The stator core of a ten-pole, 3,600 rpm servo motor is a 55 mm stack of these sheets, with twelve coils each wound round one tooth. The core is shrunk into an aluminium bore of 75 H6 at 180 °C. A rotor 38.4 mm across its banding runs inside, with end plates of 38.8 mm that must pass through; its field is about 1.0 T in amplitude. Each coil has eight turns of 1.5 mm wire, laid by a needle 2.5 mm across. Plastic end pieces are located by three 2.25 mm pegs at 34.8 mm radius, on the centre lines of teeth at 0°, 150° and 210°. Winder and shrinking fixture must find the core's angle. A core takes 156 of these and one end sheet, so 1.56 million are stamped a year.

At 3,600 rpm, five pole pairs take the field through 300 cycles a second, so the sheet is thin: 0.35 mm M270-35A. At this volume a progressive die also locks the sheets together. Six half-sheared pegs, 1.6 mm across and 0.19 mm high, press into the pits of the next sheet, and the pack needs no weld.

The outside is 75.1 mm for the shrink fit. The 39.4 mm bore leaves 0.5 mm round the rotor and 0.3 mm round its end plates as they pass.

Teeth are 5.4 mm wide and carry about 1.0 × 7.6 / 5.4 = 1.4 T, which leaves some room for the coils' own field. The 3.2 mm slot mouth lets the 2.5 mm needle in. The slot floor lies 32.4 mm out, so at least 4.8 mm of yoke remains behind it.

Three 2.5 mm holes take the pegs. A notch in the rim, 3 mm wide and 1 mm deep, gives the angle.

CAD program (CadQuery, mm):

```python
"""Stator lamination."""

from math import cos, radians, sin
import cadquery as cq

SLOTS = 12
STATOR_T = 0.35
STATOR_D, STATOR_BORE = 75.1, 39.4  # shrunk into the housing at 180 C, with 0.14 of play or more
TOOTH_W, TOOTH_START, TIP_H, SLOT_MOUTH, SLOT_FLOOR, SLOT_R = 5.4, 21.3, 1, 3.2, 32.4, 1.25
NOTCH_W, NOTCH_DEPTH, NOTCH_R = 3, 1, 0.3  # on top: the keys of the winder and of the shrinking fixture clock the core by it
LOCK_D, LOCK_RISE, LOCK_GRIP, LOCK_OUT = 1.6, 0.55, 0.02, 31.5  # the rise is a share of the sheet's thickness
PEG_OUT = 34.8
PEG_HOLE = 2.5
PEG_ANGLES = (0, 150, 210)


def polar(radius, angle):
    return radius * cos(radians(angle)), radius * sin(radians(angle))


def turned(point, angle):
    (x, y), c, s = point, cos(radians(angle)), sin(radians(angle))
    return x * c - y * s, x * s + y * c


TOOTH_ANGLES = [k * 360 / SLOTS for k in range(SLOTS)]
HALF_SLOT = 180 / SLOTS
PEGS = [polar(PEG_OUT, a) for a in PEG_ANGLES]
STATOR_LOCKS = [polar(LOCK_OUT, a) for a in TOOTH_ANGLES[1::2]]


def slot_side(along):
    """A point on a tooth's flank, seen from the slot whose middle is the X axis."""
    return turned((along, -TOOTH_W / 2), HALF_SLOT)


def slot_corner():
    along = (SLOT_FLOOR - TOOTH_W / 2 * sin(radians(HALF_SLOT))) / cos(radians(HALF_SLOT))
    return slot_side(along)


def slot_points():
    """One slot, open into the bore."""
    bore = STATOR_BORE / 2
    half = [(bore - 1.5, SLOT_MOUTH / 2), (bore + TIP_H, SLOT_MOUTH / 2), slot_side(TOOTH_START), slot_corner()]
    return [(x, -y) for x, y in half] + half[::-1]


slot = (
    cq.Workplane("XY")
    .polyline(slot_points())
    .close()
    .extrude(STATOR_T)
    .edges("|Z")
    .edges(">X")
    .fillet(SLOT_R)
)
notch = (
    cq.Workplane("XY", origin=(0, STATOR_D / 2, 0))
    .rect(NOTCH_W, 2 * NOTCH_DEPTH)
    .extrude(STATOR_T)
    .edges("|Z")
    .fillet(NOTCH_R)
)

stator = cq.Workplane("XY").circle(STATOR_D / 2).circle(STATOR_BORE / 2).extrude(STATOR_T)
for angle in TOOTH_ANGLES:
    stator = stator.cut(slot.rotate((0, 0, 0), (0, 0, 1), angle + HALF_SLOT))
stator = stator.cut(notch).pushPoints(PEGS).circle(PEG_HOLE / 2).cutBlind(STATOR_T)

rise = LOCK_RISE * STATOR_T
lock_bosses = (
    cq.Workplane("XY", origin=(0, 0, STATOR_T))
    .pushPoints(STATOR_LOCKS)
    .circle((LOCK_D + LOCK_GRIP) / 2)
    .extrude(rise)
)
lock_pockets = cq.Workplane("XY").pushPoints(STATOR_LOCKS).circle(LOCK_D / 2).extrude(rise)

result = stator.union(lock_bosses).cut(lock_pockets)
```
